A rig's hood has removable doors, lids and a ridge strip. At the front end they need a frame to lie on and be screwed to.

Datum: rear face of the hood's front wall, on the centre line, at the top edge of the floor tray's sides.

- Hood outline: upright sides at y = ±378 up to height 350, then sloping to y = ±135 at height 461, and flat between.
- The panels, 2 mm sheet, end 35 mm behind the front wall.
- Their M6 screws sit 52 mm behind it: on each side at heights 20, 290 and 329, and on the flat at y = 0 and ±100.
- One more M6 thread on the flat, 17 mm behind the wall, at y = 110.
- Valves and levers behind must stay within reach.
- 25 a year, painted, outdoors.

The panels need a continuous ledge that follows the hood's outline and takes little room inside. I make it from one strip of 3 mm DC01, 70 wide, with four bends. A frame of separate bars would need welds at every corner.

The strip starts at the front wall. The panels lap its rear 35 mm, and the screw line lies 18 mm from its rear edge, in the middle of that lap. The front half stays visible and is welded to the wall.

The panels are too thin for threads and come off often. The hoop therefore has ten 8.7 mm holes for clinch nuts M6, which 3 mm of sheet holds well. They are cut in the flat strip before it is bent. The bends have a 6 mm inside radius, so the outside stays close to the hood's outline. The open middle leaves the valves free to reach.

The model, in build123d:

```python
"""Front hoop. x points forward and z up; the brief's datum is at x = -443, y = 0, z = 905."""

import math
from functools import cache
from build123d import *

SIDES = (-1, 1)  # right-hand (near) and left-hand side
HOOD_FRONT = -440
HOOD_REAR = -1280
COWL_REAR = -1390
SHEET = 3
BEND_R = 6
HOOD_Y = 378
SILL_Z = 905
EAVE_Z = 1255
ROOF_Y = 135
ROOF_Z = 1366
COWL_Z = 934
PANEL_X = -878
PANEL_SCREWS = 766
DOOR_SCREW_Z = (925, 1195)
LID_SCREW_Z = 1234
HOOP_W = 70
ROOF_SCREW_Y = 100
KNOB_X = -460
CLINCH = 8.7
AERIAL_X = -1337
Y = Vector(0, 1, 0)
Z = Vector(0, 0, 1)
DOWN = (Align.CENTER, Align.CENTER, Align.MAX)
CUT = Mode.SUBTRACT


def aim(point, way, across=None):
    """The place at point whose z runs along way, and whose x runs across."""
    return Location(Plane(origin=point, z_dir=way, x_dir=across))


def outline(*corners, mode=Mode.ADD):
    """A closed outline. A corner's third number is its radius or, if negative, its chamfer."""
    points, runs = [Vector(c[0], c[1]) for c in corners], []
    for k, corner in enumerate(corners):
        here, size = points[k], corner[2] if len(corner) > 2 else 0
        back, on = (points[k - 1] - here).normalized(), (points[(k + 1) % len(points)] - here).normalized()
        half = math.radians(back.get_angle(on)) / 2
        leg = size / math.tan(half) if size > 0 else -size
        crown = [here + (back + on).normalized() * (size / math.sin(half) - size)] if size > 0 else []
        runs.append([here + back * leg, *crown, here + on * leg])
    edges = []
    for run, after in zip(runs, runs[1:] + runs[:1]):
        edges += [Edge.make_three_point_arc(*part) if len(part) == 3 else Edge.make_line(*part)
                  for part in (run, [run[-1], after[0]]) if (part[0] - part[-1]).length > 1e-6]
    add(Face(Wire(edges)), mode=mode)


def strip(points, t):
    """The section of a bent sheet: points (u, v, inner radius) run clockwise along its outer face."""
    line = [Vector(p[0], p[1]) for p in points]
    inward = [(b - a).normalized().cross(Z) for a, b in zip(line, line[1:])]
    inner = [p + (m + n) * (t / (1 + m.dot(n))) for p, m, n in zip(line, inward[:1] + inward, inward + inward[-1:])]
    radii = [p[2] if len(p) > 2 else 0 for p in points]
    outline(*[(p.X, p.Y, r and r + t) for p, r in zip(line, radii)], *[(p.X, p.Y, r) for p, r in zip(inner, radii)][::-1])


def drilled(d, depth, *places):
    with Locations(*places):
        Cylinder(d / 2, depth, align=DOWN, mode=CUT)


def block(x0, x1, y0, y1, z0, z1, mode=Mode.ADD):
    with Locations(((x0 + x1) / 2, (y0 + y1) / 2, (z0 + z1) / 2)):
        Box(x1 - x0, y1 - y0, z1 - z0, mode=mode)


PANEL_ENDS = [s * PANEL_SCREWS / 2 for s in SIDES]


def hoop_line(low):
    return [(-HOOD_Y, low), (-HOOD_Y, EAVE_Z, BEND_R), (-ROOF_Y, ROOF_Z, BEND_R), (ROOF_Y, ROOF_Z, BEND_R), (HOOD_Y, EAVE_Z, BEND_R), (HOOD_Y, low)]


def hoop_nuts(rear):
    """Where the panels are screwed on; z points outward."""
    x = PANEL_X + PANEL_ENDS[not rear]
    return ([aim((x, s * HOOD_Y, z), s * Y) for s in SIDES for z in (*DOOR_SCREW_Z, LID_SCREW_Z)]
            + [Pos(x, y, ROOF_Z) for y in (-ROOF_SCREW_Y, 0, ROOF_SCREW_Y)] + [Pos(KNOB_X, ROOF_SCREW_Y + 10, ROOF_Z)] * (not rear))


@cache
def make_hoop(rear):
    """The frame at each end; the rear one runs on as a cowl over the screen."""
    x0, x1 = (COWL_REAR, HOOD_REAR + 36) if rear else (HOOD_FRONT - SHEET - HOOP_W, HOOD_FRONT - SHEET)
    with BuildPart() as hoop:
        with BuildSketch(Plane.YZ.offset(x0)):
            strip(hoop_line(SILL_Z), SHEET)
        extrude(amount=x1 - x0)
        if rear:
            block(COWL_REAR, HOOD_REAR, -HOOD_Y, HOOD_Y, SILL_Z, COWL_Z, CUT)
            drilled(12.5, SHEET, Pos(AERIAL_X, 0, ROOF_Z))
        drilled(CLINCH, SHEET, *hoop_nuts(rear))
    return hoop.part


result = make_hoop(False)
```
